- Holds a small lithium-polymer pouch cell on the back of a circuit board, in a portable classroom sensor that gets dropped.
- Cell: 10 x 20 x 4 mm, 1.6 g, with a soft skin.
- The board's face and the housing wall behind the cell are 5.1 mm apart. The cell needs at least 0.5 mm of that to swell as it ages.
- A technician must be able to take the old cell off without tools or heat.
- 2,000 a year.

Double-sided foam tape holds the cell, cushions its soft skin and peels off again.

The gap settles the thickness. With 0.5 mm of foam, 5.1 - 4 - 0.5 = 0.6 mm stays free, or 15% of the cell's thickness. Foam of 1 mm would leave only 0.1 mm.

The pad is 8 x 18 mm, 1 mm short of the cell on every side, so that a cell placed slightly off leaves no sticky edge showing. Its corners have a 1 mm radius. A plain outline like this is blanked from tape with a steel-rule die.

CAD program (CadQuery, mm):

```python
"""Cell pad."""

import cadquery as cq

PAD_W, PAD_L, PAD_T, PAD_R = 8, 18, 0.5, 1  # leaves the pouch 0.6, or 15%, to swell

result = (
    cq.Workplane("XY")
    .rect(PAD_W, PAD_L)
    .extrude(PAD_T)
    .edges("|Z")
    .fillet(PAD_R)
)
```
